This shaft carries a loader's gripper and is swung 90° by two racks, module 1.5 and 20°, with pitch lines 16.5 mm either side of its axis and 2,000 N on a mesh. From the racks' centre plane, a 40 × 52 × 7 mm bearing starts at +22 mm, a 45 mm lip seal fills +29 to +33, and the gripper face stands at +37.5 in a 52 mm opening; a 25 × 42 × 9 mm bearing starts at −20, with an M24 × 1 nut from −29 to −34. The gripper brings 2,900 N, 68 N m, coolant and hoses needing 16 mm, and fixes to four M8 on a 30.5 mm circle and, midway between on 32 mm, two 8 mm dowels and two M6 fitting screws (8 mm shoulder 3 deep, thread 11 long); 1,000 a year, entered through the front bearing. At mid-swing two of the M8 lie along the racks, and each rack has a tooth gap abreast of the shaft's axis.

The pitch radius and module fix 22 teeth. Their 36 mm tips pass through the 40 mm front bearing, so the shaft goes in whole from the gripper side. A face of 14 mm gives 2,000 / (14 × 1.5 × 0.33) = 290 MPa at the root, a load for case-hardened 16MnCr5.

The blank is turned and the teeth are hobbed. A 28.5 mm neck, just under the 29.25 mm root diameter, lets the hob run out towards the flange. It is 14 mm long, which takes a hob of up to 45 mm; a 56 mm one would cut into the end of the front journal. Journals and seal track are ground after hardening, with small reliefs at their shoulders for the wheel.

An 18 mm bore takes the hoses. The M6 threads then leave only 1 mm of wall under the front journal, and 0.7 mm at its relief, which the screw circle and bearing size force. A tooth gap lies in line with each of two M8 holes, so the fitter can see the timing from outside.

CAD program (CadQuery, mm):

```python
"""Pinion."""

import cadquery as cq
from math import acos, cos, pi, radians, sin, tan

THICK = 69  # of the housing, with the racks midway
EDGE = 0.3
NICK_R, NICK_FALL = 0.5, 0.6  # round groove at a ground shoulder: radius, fall in diameter
SWING = 90
MODULE = 1.5
TEETH = 22
PRESSURE_ANGLE = 20
BACKLASH = 0.04
FACE_WIDTH = 14
PITCH_R = MODULE * TEETH / 2
TIP_R, ROOT_R = PITCH_R + MODULE, PITCH_R - 1.25 * MODULE
RACK_PITCH = pi * MODULE
FLANGE_D, FLANGE_PROUD, FLANGE_EDGE, CENTRE_BORE = 51, 3, 0.5, 18
HOLE_CIRCLE, SCREW_CIRCLE = 32, 30.5  # of the four fitted holes, and of the four M8
DOWEL_D, FIT_DEPTH = 8, 3  # H7, for ISO 2338 pins and the shoulders of ISO 7379 8-M6 fitting screws
DOWEL_DEPTH, DOWEL_DRILL_DEPTH, M8_DEPTH, M8_DRILL_DEPTH = 7, 7.6, 8.5, 10.5
M6_DEPTH, M6_DRILL_DEPTH = FIT_DEPTH + 11, FIT_DEPTH + 12.5  # a fitting screw's threaded end is 11 long
FRONT_BEARING, REAR_BEARING = (40, 52, 7), (25, 42, 9)  # 71808 AC and 71905 AC: bore, outside, width
FRONT_AT, REAR_AT = 22, 20  # their inner faces, from the racks' centre plane
SHAFT_UNDER = 0.005
ABUTMENT_D = 43.5
PINION_NECK = 28.5
NECK_R = 1.5
FLANGE_SEAL = (45, 52, 4)
SEAL_LEAD, SEAL_GAP = 1.3, 0.5  # lead-in of a lip's track; between seal and flange
TAIL_THREAD = 24
TAIL_RELIEF_D = 22.5
TAIL_RELIEF_W = 1.5
FLANGE_FACE, TAIL_END = THICK / 2 + FLANGE_PROUD, 0.5 - THICK / 2
FRONT_OUT, REAR_OUT = FRONT_AT + FRONT_BEARING[2], REAR_AT + REAR_BEARING[2]
HUB_FROM = FLANGE_FACE - M6_DRILL_DEPTH - 1  # the neck from the teeth to here leaves room for the hob
FLANGE_BACK = FRONT_OUT + FLANGE_SEAL[2] + SEAL_GAP
TAIL_SHOULDER = 1.5 - REAR_AT
TEETH_FROM, TEETH_TO, TOOTH_EDGE = -FACE_WIDTH / 2, FACE_WIDTH / 2, 0.8


def turned(points):
    """A closed (r, z) outline, revolved about z."""
    return cq.Workplane("XZ").polyline(points).close().revolve(360, (0, 0, 0), (0, 1, 0))


def ring(room, radius, start_angle, count, z):
    """Copies of a room, evenly spaced on a circle about z."""
    return (
        cq.Workplane("XY", origin=(0, 0, z))
        .polarArray(radius, start_angle, 360, count)
        .eachpoint(lambda loc: room.val().moved(loc), True)
    )


def point_length(d):
    return d / 2 / tan(radians(59))


def stepped_hole(*steps, mouth=0, point=True):
    """The room of a hole that goes down from z = 0 in steps of (diameter, depth)."""
    r = steps[0][0] / 2
    outline, top = [(0, 0)] + ([(r + mouth, 0)] if mouth else []), mouth
    for d, depth in steps:
        outline += [(d / 2, -top), (d / 2, -depth)]
        top = depth
    return turned(outline + [(0, -top - point * point_length(steps[-1][0]))])


def groove(rim_d, floor_d, width, at):
    """The four (r, z) corners of a groove, z rising."""
    return [(rim_d / 2, at - width / 2), (floor_d / 2, at - width / 2), (floor_d / 2, at + width / 2), (rim_d / 2, at + width / 2)]


def grinding_relief(floor_d, at):
    return (
        cq.Workplane("XZ")
        .pushPoints([(floor_d / 2 + 2 * NICK_R, at)])
        .slot2D(4 * NICK_R, 2 * NICK_R)
        .revolve(360, (0, 0, 0), (0, 1, 0))
    )


def tail_outline():
    """The pinion from its tail to the teeth as (r, z): thread, rear journal, neck."""
    crest, journal, neck, start = TAIL_THREAD / 2, (REAR_BEARING[0] - SHAFT_UNDER) / 2, PINION_NECK / 2, TAIL_RELIEF_W - REAR_OUT
    return [(crest - 0.6, TAIL_END), (crest, TAIL_END + 0.6), (crest, start), (journal, start + 2 * (journal - crest)), (journal, TAIL_SHOULDER), (neck, TAIL_SHOULDER), (neck, TEETH_FROM)]


def gear_outline():
    return [(TIP_R - TOOTH_EDGE, TEETH_FROM), (TIP_R, TEETH_FROM + TOOTH_EDGE), (TIP_R, TEETH_TO - TOOTH_EDGE), (TIP_R - TOOTH_EDGE, TEETH_TO)]


def head_outline():
    """The pinion from its neck to the flange face as (r, z): front journal, abutment, seal track, flange."""
    journal, abutment, track, flange = (FRONT_BEARING[0] - SHAFT_UNDER) / 2, ABUTMENT_D / 2, FLANGE_SEAL[0] / 2, FLANGE_D / 2
    return [(journal - 1, HUB_FROM), (journal, HUB_FROM + 1.5), (journal, FRONT_OUT), (abutment, FRONT_OUT),
            (track, FRONT_OUT + SEAL_LEAD), (track, FLANGE_BACK),
            (flange - EDGE, FLANGE_BACK), (flange, FLANGE_BACK + EDGE), (flange, FLANGE_FACE - FLANGE_EDGE), (flange - FLANGE_EDGE, FLANGE_FACE)]


def tail_relief():
    """Floor diameter, width and middle of the thread's relief."""
    return TAIL_RELIEF_D, TAIL_RELIEF_W, TAIL_RELIEF_W / 2 - REAR_OUT


def pinion_reliefs():
    """Floor diameter and middle of the grinding reliefs at the shoulders of both journals and of the seal track."""
    return [(d - NICK_FALL, shoulder - NICK_R) for d, shoulder in ((REAR_BEARING[0], TAIL_SHOULDER), (FRONT_BEARING[0], FRONT_OUT), (FLANGE_SEAL[0], FLANGE_BACK))]


def tooth_gap():
    """The room between two involute teeth, centred on +x."""
    base = PITCH_R * cos(radians(PRESSURE_ANGLE))
    involute = lambda r: tan(acos(base / r)) - acos(base / r)
    angle = lambda r: (RACK_PITCH / 2 + BACKLASH) / (2 * PITCH_R) - involute(PITCH_R) + involute(max(r, base))
    flank = [(r * cos(angle(r)), r * sin(angle(r))) for r in (base + (TIP_R + 0.3 - base) * (k / 6) ** 1.5 for k in range(7))]
    root = (ROOT_R * cos(0.75 * angle(base)), ROOT_R * sin(0.75 * angle(base)))
    opposite = [(x, -y) for x, y in reversed(flank)]
    return (
        cq.Workplane("XY")
        .moveTo(*root)
        .lineTo(*flank[0])
        .spline(flank[1:], includeCurrent=True)
        .lineTo(*opposite[0])
        .spline(opposite[1:], includeCurrent=True)
        .lineTo(root[0], -root[1])
        .threePointArc((ROOT_R, 0), root)
        .close()
        .extrude(FACE_WIDTH)
    )


bore, neck = CENTRE_BORE / 2, PINION_NECK / 2
pinion = turned([*tail_outline(), *gear_outline(), (neck, TEETH_TO), (neck, HUB_FROM), *head_outline(),
                 (bore + EDGE, FLANGE_FACE), (bore, FLANGE_FACE - EDGE), (bore, TAIL_END + EDGE), (bore + EDGE, TAIL_END)])
pinion = (
    pinion.edges("%CIRCLE")
    .filter(lambda e: abs(e.Center().z - HUB_FROM) < 0.01 and abs(e.radius() - neck) < 0.01)
    .fillet(NECK_R)
)
pinion = pinion.cut(turned(groove(PINION_NECK, *tail_relief())))
for relief in pinion_reliefs():
    pinion = pinion.cut(grinding_relief(*relief))

# A tooth gap lies in line with each of two M8 holes, which thus show the timing
pinion = pinion.cut(ring(tooth_gap(), 0, 0, TEETH, TEETH_FROM))

fit = stepped_hole((DOWEL_D, FIT_DEPTH), mouth=EDGE, point=False)
m6 = stepped_hole((6, M6_DEPTH - FIT_DEPTH), (5, M6_DRILL_DEPTH - FIT_DEPTH), mouth=EDGE, point=False)
dowel = stepped_hole((DOWEL_D, DOWEL_DEPTH), (DOWEL_D - 0.2, DOWEL_DRILL_DEPTH), mouth=EDGE)
m8 = stepped_hole((8, M8_DEPTH), (6.8, M8_DRILL_DEPTH))
pinion = (
    pinion.cut(ring(fit, HOLE_CIRCLE / 2, SWING / 2, 2, FLANGE_FACE))
    .cut(ring(m6, HOLE_CIRCLE / 2, SWING / 2, 2, FLANGE_FACE - FIT_DEPTH))
    .cut(ring(dowel, HOLE_CIRCLE / 2, -SWING / 2, 2, FLANGE_FACE))
    .cut(ring(m8, SCREW_CIRCLE / 2, 0, 4, FLANGE_FACE))
)

result = pinion
```
